Inside a battery pack, a 48 g lithium pouch cell has to hang safely below a circuit board with sharp soldered pins. Design what goes between them.

Datum: the front end of the pack's sleeve, without its cap, on the midline, y to the rear. A groove 0.8 mm high and 1.5 mm deep runs along each side wall; the groove bottoms are 38.6 mm apart, and both run from y = 6.2 to the rear cap at y = 88.5. The clipped pins end 1.1 mm above the groove's top. The cell, 35 mm wide, hangs from y = 15 to 81.5 on a foam pad 30 x 60 mm with adhesive on both faces. Its three wires rise to the board at y = 9, up to 14.3 mm to one side of the midline. The power button's collar, 23 mm wide, moves back to y = 7.7 in the middle. The part must insulate and not feed a fire. Ten a year.

A pouch cell must never meet a pin, so this is a hard plate and not a film. Flame-retardant polycarbonate insulates, resists piercing and, this thin, can be laser-cut with no tooling, though its edges may brown.

At 0.5 mm it slides easily in the 0.8 mm groove. The cell's 0.47 N, spread over a 38 mm span and a 60 mm length, sags it by about 5 x 0.47 x 38³ / (384 x 2300 x 0.63) = 0.2 mm, so the cell stays where it belongs.

The plate is 38 mm wide, 0.3 mm clear a side, and 82.1 mm long, which leaves 0.2 mm before the rear cap. A notch 30 mm wide at the front, back to y = 12, lets the wires up and clears the button's collar. The 4 mm strips left on both sides still run in the grooves there. All corners are rounded to 1 mm, so they neither catch in the grooves nor cut a wire.

The part in CadQuery (millimetres):

```python
"""Cell carrier."""

import cadquery as cq

FIT = 0.2  # clearance a side on printed pieces
PACK_W = 41
SLEEVE_L = 90
SLEEVE_T = 1.2
SPIGOT_L = 6
REAR_T = 1.5
REAR_Y = SLEEVE_L - REAR_T
ROOM_W = PACK_W - 2 * SLEEVE_T
BOARD_W = ROOM_W - 3 * FIT
BOARD_Y = (SPIGOT_L + FIT, REAR_Y - FIT)
NOTCH_W, NOTCH_Y = 30, 12  # room for the button and the cell's lead
CARRIER_T = 0.5

carrier = (
    cq.Workplane("XY")
    .center(0, sum(BOARD_Y) / 2)
    .rect(BOARD_W, BOARD_Y[1] - BOARD_Y[0])
    .extrude(CARRIER_T)
    .cut(cq.Workplane("XY").rect(NOTCH_W, 2 * NOTCH_Y).extrude(CARRIER_T))
    .edges("|Z")
    .fillet(1)
)

result = carrier
```
